This housing holds the rear bearings of a router spindle and lets them slide as the shaft grows. Zero is the rear face of the aluminium body; plus is rearward.

- **Body:** 100 mm bore, four M5 threads on 113 mm. Ribs behind it leave 126 mm diameter.
- **Bearings:** two, 35 × 62 × 14 mm, from −20 to +8 mm. They take 140 N sideways.
- **Wave spring:** 61 × 53 mm, from −25 to −20 mm, pushing them rearward with 300 N.
- **Motor winding:** ends at −38 mm, 90 mm across.
- **Release cylinder:** its flat front plate, 120 mm across, rests at +10 mm and lifts off by 1 mm at each tool change. Three M5 shoulder screws on 82 mm guide it, with 160 N of spring force.
- **Seal air:** passes from the cylinder into the motor, through three openings midway between those screws.

The body should run 45 K over the room, still to be tested. 1,500 a year.

The bearings need a seat that stays true when warm. In aluminium, 45 K would open it by 62 × 0.000011 × 45 = 0.03 mm, against 0.01 mm of intended play. So the seat is 42CrMo4, turned from hollow bar. Bearing seat, spigot and flange face are ground in one holding, which puts the bearings on the body's axis.

- **Seat:** 62.01 mm, so the outer rings slide. At −25 mm it narrows to 52 mm, and this shoulder carries the wave spring.
- **Hub:** 74 mm across, with 6 mm of wall, reaching to −30 mm. That leaves 8 mm to the winding.
- **Air:** three 5.5 mm holes on 82 mm pass 1.25 mm outside the hub.
- **Flange:** 125 × 10 mm. Its rear face is the cylinder's rest, so the M5 heads are sunk 5.5 mm and lie 0.5 mm below it.
- **Spigot:** 99.98 mm across and 5 mm long. With the flange it gives the guide screws 15 mm of steel.

CAD program (CadQuery, mm):

```python
"""Rear seat."""

import cadquery as cq

NOSE_AT = 9
NOSE_L = 96
FLANGE_D = 125
FLANGE_T = 11
BODY_AT = NOSE_AT + NOSE_L + FLANGE_T
BODY_L = 220
BODY_BORE = 100
SPIGOT_L = 5
SPIGOT_PLAY = 0.02
SEAT_AT = BODY_AT + BODY_L
REAR_AT = 316
REAR_D = 62
WAVE_L = 5
WAVE_BORE = 53
SEAT_T, SEAT_HUB_D, SEAT_HUB_L, SEAT_BORE = 10, 74, 30, REAR_D + 0.01  # G6: the outer rings slide
FLOAT_PCD = 82
SEAT_SCREW_PCD = 113
M5_SINK = 5.5
BEVEL = 0.5

spigot = (
    cq.Workplane("XY")
    .circle((BODY_BORE - SPIGOT_PLAY) / 2)
    .extrude(-SPIGOT_L)
    .faces("<Z").edges().chamfer(BEVEL)
)
hub = (
    cq.Workplane("XY")
    .circle(SEAT_HUB_D / 2)
    .extrude(-SEAT_HUB_L)
    .faces("<Z").edges().chamfer(BEVEL)
)

seat = (
    cq.Workplane("XY")
    .circle(FLANGE_D / 2)
    .extrude(SEAT_T)
    .union(spigot)
    .union(hub)
    .faces(">Z").workplane(origin=(0, 0, SEAT_T))
    .cboreHole(WAVE_BORE - 1, SEAT_BORE, SEAT_T + SEAT_AT - REAR_AT + WAVE_L)
    .faces(">Z").edges().chamfer(BEVEL)
)

# flange holes and counterbores
seat = (
    seat.faces(">Z").workplane(origin=(0, 0, SEAT_T))
    .polarArray(SEAT_SCREW_PCD / 2, 22.5, 360, 4)
    .cboreHole(5.5, 9, M5_SINK)
)

# seal air
seat = (
    seat.faces(">Z").workplane(origin=(0, 0, SEAT_T))
    .polarArray(FLOAT_PCD / 2, 30, 360, 3)
    .hole(5.5)
)

# guide screws
seat = (
    seat.faces(">Z").workplane(origin=(0, 0, SEAT_T))
    .polarArray(FLOAT_PCD / 2, 90, 360, 3)
    .hole(5)
)

result = seat
```
